Air entering our duct fan has to be led from a fixed spigot into a spinning impeller with little leaking back round the outside. Your piece does that.

All z values run rearward from the spigot's front edge. The spigot's bore is 157.5 mm, straight to z 30, where it flares away. The impeller's eye has a bore of 174 mm and its front edge is at z 48.5. Its blades begin at z 56. It turns at 2,560 rpm, and we want 1 to 3 mm of running gap at the eye.

The spigot is 0.76 mm galvanised steel and your piece is fixed inside it for good. The pressure across the gap is about 200 Pa, and the air may be damp and at 60 °C. Quantity: 30,000 a year.

A ring of galvanised steel, 0.61 mm thick, is drawn and trimmed. It carries almost no load, so thin sheet will do, and steel can be spot welded to the spigot.

The front 11 mm are straight, from z 19 to 30, and lie against the spigot's bore. That is wide enough for a row of spot welds. From there the wall opens smoothly to 170.8 mm outside.

It ends at z 53, which is 4.5 mm inside the eye and 3 mm short of the blades. The gap to the eye is 1.6 mm all round. Its area is about 867 mm², so at 200 Pa some 11 l/s leak back (867 mm² × 18 m/s × 0.7). The overlap sends that leak rearward along the impeller's front ring, with the main flow.

The part in FreeCAD (millimetres):

```python
"""Inlet cone. It carries the throat on into the impeller's eye, so that what leaks back runs along the front ring."""

import math

import FreeCAD as App
import Part
from FreeCAD import Vector

SHEET = 0.76
SPIGOT_R = 159 / 2  # male end for 160 round duct, EN 1506: 30 straight at the inlet, 32 at the outlet
THROAT_R = 14
NOZZLE_T, NOZZLE_R, NOZZLE_TO = 0.61, 85.4, 53  # the inlet cone
NOZZLE = [(SPIGOT_R - SHEET, 19), (SPIGOT_R - SHEET, 33, THROAT_R + SHEET), (NOZZLE_R, 49.5, 5), (NOZZLE_R, NOZZLE_TO)]

(r1, z0), (_, z1, bend1), (r2, z2, bend2), (_, z3) = NOZZLE
slope = math.atan2(r2 - r1, z2 - z1)  # the flare's angle from the axis
dr, dz = math.sin(slope), math.cos(slope)

# from each corner to the ends of its bend
t1 = bend1 * math.tan(slope / 2)
t2 = bend2 * math.tan(slope / 2)

# the ends of the flare's straight part, on the outer face and on the inner
low = Vector(r1 + t1 * dr, 0, z1 + t1 * dz)
high = Vector(r2 - t2 * dr, 0, z2 - t2 * dz)
low_in = low + Vector(-NOZZLE_T * dz, 0, NOZZLE_T * dr)
high_in = high + Vector(-NOZZLE_T * dz, 0, NOZZLE_T * dr)

# the bends' centres, and the direction to the middle of the upper bend
centre1 = Vector(r1 + bend1, 0, z1 - t1)
centre2 = Vector(r2 - bend2, 0, z2 + t2)
middle = Vector(math.cos(slope / 2), 0, -math.sin(slope / 2))

# the ends of the cylindrical parts
inlet = Vector(r1, 0, z0)
inlet_bend = Vector(r1, 0, z1 - t1)
outlet_bend = Vector(r2, 0, z2 + t2)
outlet = Vector(r2, 0, z3)
wall = Vector(NOZZLE_T, 0, 0)

profile = [
    Part.LineSegment(inlet, inlet_bend),
    Part.Arc(inlet_bend, centre1 - middle * bend1, low),
    Part.LineSegment(low, high),
    Part.Arc(high, centre2 + middle * bend2, outlet_bend),
    Part.LineSegment(outlet_bend, outlet),
    Part.LineSegment(outlet, outlet - wall),
    Part.LineSegment(outlet - wall, outlet_bend - wall),
    Part.Arc(outlet_bend - wall, centre2 + middle * (bend2 - NOZZLE_T), high_in),
    Part.LineSegment(high_in, low_in),
    Part.Arc(low_in, centre1 - middle * (bend1 + NOZZLE_T), inlet_bend - wall),
    Part.LineSegment(inlet_bend - wall, inlet - wall),
    Part.LineSegment(inlet - wall, inlet),
]
face = Part.Face(Part.Wire([curve.toShape() for curve in profile]))

result = face.revolve(Vector(0, 0, 0), Vector(0, 0, 1), 360)
Part.show(result)
```
